A small 3 V motor has to turn a 25-tooth plastic gear once for every 25 turns of its own, and this is the piece on its shaft. From the motor's front face, the nose stands out 1.6 mm and the 2 mm shaft ends at 9.5 mm; between 3 and 8.5 mm it carries a straight knurl, 2.08 mm over the ridges. The gear has straight teeth of module 0.5, is 13.5 mm over the tips and made of nylon. Its axis crosses the shaft's at a right angle, 8.75 mm away and 7.2 mm ahead of the motor's face. The motor runs at 6,500 rpm with 0.5 mN m and stalls at 2.5 mN m, which puts about 5 N along the shaft. The mesh is greased. 40,000 are needed a year.

One tooth per turn means a single-start worm. The gear's pitch diameter is 12.5 mm, so a centre distance of 8.75 mm leaves 5 mm for the worm's. Its lead is π × 0.5 = 1.57 mm.

I mould it in acetal, which slides well on nylon and needs no machining. The cavity is split along the axis, because the thread would lock in a straight pull; a pin forms the bore.

It is 10 mm long, from 2.2 to 12.2 mm ahead of the motor, so the gear's axis meets its middle. The gear's tips cross the worm's outside over about 7.1 mm, which leaves 1.5 mm at each end. It clears the motor's nose by 0.6 mm.

The bore is 1.98 mm, a press fit on the shaft, and the knurl's ridges bite in against turning. Under the thread 0.9 mm of wall remains. A 0.3 mm chamfer at the motor's end starts the shaft.

The part in CadQuery (millimetres):

```python
"""Worm. Its middle is z = 0, 7.2 mm ahead of the motor's front face; z points away from the motor, whose end of the worm is z = -5."""

from math import pi, radians, tan
import cadquery as cq

WORM_MODULE = 0.5
PRESSURE_ANGLE = 20
WORM_PITCH_D = 5
WORM_LENGTH = 10
WORM_BORE = 1.98
LEAD = pi * WORM_MODULE


def lead_in(body, places, d, at, way, size=0.3):
    """A 45 degree mouth on holes of diameter d that run from the height at, upward (way = 1) or downward (-1)."""
    r1, r2 = [d / 2 + size, d / 2 - size][::way]
    cone = cq.Solid.makeCone(r1, r2, 2 * size, cq.Vector(0, 0, at + (way - 1) * size))
    return body.cut(cq.Workplane("XY").pushPoints(places).eachpoint(lambda loc: cone.moved(loc)), clean=False)


tip, root, flank = WORM_PITCH_D / 2 + WORM_MODULE, WORM_PITCH_D / 2 - 1.25 * WORM_MODULE, tan(radians(PRESSURE_ANGLE))
gap = lambda r: LEAD / 4 + (r - WORM_PITCH_D / 2) * flank
turn = (
    cq.Workplane("XZ")
    .polyline([(root, -gap(root)), (tip + 0.2, -gap(tip + 0.2)), (tip + 0.2, gap(tip + 0.2)), (root, gap(root))])
    .close()
    .sweep(cq.Workplane(obj=cq.Wire.makeHelix(LEAD, LEAD, WORM_PITCH_D / 2)), isFrenet=True, transition="transformed")
)

worm = cq.Workplane("XY").transformed(rotate=(0, 0, 45)).cylinder(WORM_LENGTH, tip)
for k in range(-4, 4):
    worm = worm.cut(turn.val().moved(cq.Location((0, 0, k * LEAD))), clean=False)
worm = worm.cut(cq.Workplane("XY").cylinder(2 * WORM_LENGTH, WORM_BORE / 2), clean=False)
worm = lead_in(worm, [(0, 0)], WORM_BORE, -WORM_LENGTH / 2, 1)

result = worm
```
